Once a coil lies in its slot, something has to shut the slot's mouth, so that no wire can reach the rotor or the tooth lips.
- Radii are from the motor's axis. The tooth lips' undersides are at 32 mm, with a 2.6 mm opening between them.
- The slot is already lined, 0.25 mm thick on each flank, from 32.1 mm outward. Between the liner's faces it is 5.1 mm wide at 32 mm and 6.2 mm at 36 mm.
- The iron is 114 mm long; the liner stands out 3 mm at each end.
- This part is drawn in lengthwise, in the same stroke as the coil.
- Copper at line voltage (230 V) lies directly behind it. Class H, 180 °C.
- Yearly need: 36,000.

A flat strip would leave a path to the iron past the liner's edges. I fold the strip into a channel whose legs run down inside the liner to a radius of 36 mm, so the two overlap by 3.9 mm.

The material is aramid-polyimide-aramid laminate, class H. At 0.35 mm it is stiff enough to slide in lengthwise and to bridge the 2.6 mm opening. Its back is 5.1 mm wide, so it rests under both lips. The legs spread with the slot, and the bends have a 0.5 mm inside radius.

It is cut on a steel-rule die, formed hot, and 120 mm long to end flush with the liner.

The part in CadQuery (millimetres):

```python
"""Slot wedge. A channel under the tooth lips, whose legs lap the liner's from inside."""

import math
import cadquery as cq

SHEET_T = 0.5
SHEETS = 228
STACK_L = SHEETS * SHEET_T
SLOTS = 24
SLOT_PITCH = 360 / SLOTS
TOOTH_W = 2.8
SLOT_TOP = 32
LINER_T = 0.25
CUFF = 3
WEDGE_T, WEDGE_LEG, WEDGE_BEND_R = 0.35, 4, 0.5
HALF_SLOT = math.radians(SLOT_PITCH / 2)
WEDGE_TIP = SLOT_TOP + WEDGE_LEG
WEDGE_L = STACK_L + 2 * CUFF


def slot_half_width(x, inset=0):
    return (x * math.sin(HALF_SLOT) - TOOTH_W / 2 - inset) / math.cos(HALF_SLOT)


def wedge_section(skin):
    """The mouth of a lined slot, up to the tips of the wedge's legs, less a skin."""
    top, inset = SLOT_TOP + skin, LINER_T + skin
    corners = [
        (x, side * slot_half_width(x, inset))
        for x, side in ((top, 1), (top, -1), (WEDGE_TIP, -1), (WEDGE_TIP, 1))
    ]
    return (
        cq.Sketch()
        .polygon(corners + corners[:1])
        .vertices("<X")
        .fillet(WEDGE_BEND_R + WEDGE_T - skin)
        .reset()
    )


channel = cq.Workplane("XY").placeSketch(wedge_section(WEDGE_T)).extrude(WEDGE_L)
wedge = cq.Workplane("XY").placeSketch(wedge_section(0)).extrude(WEDGE_L).cut(channel)

result = wedge
```
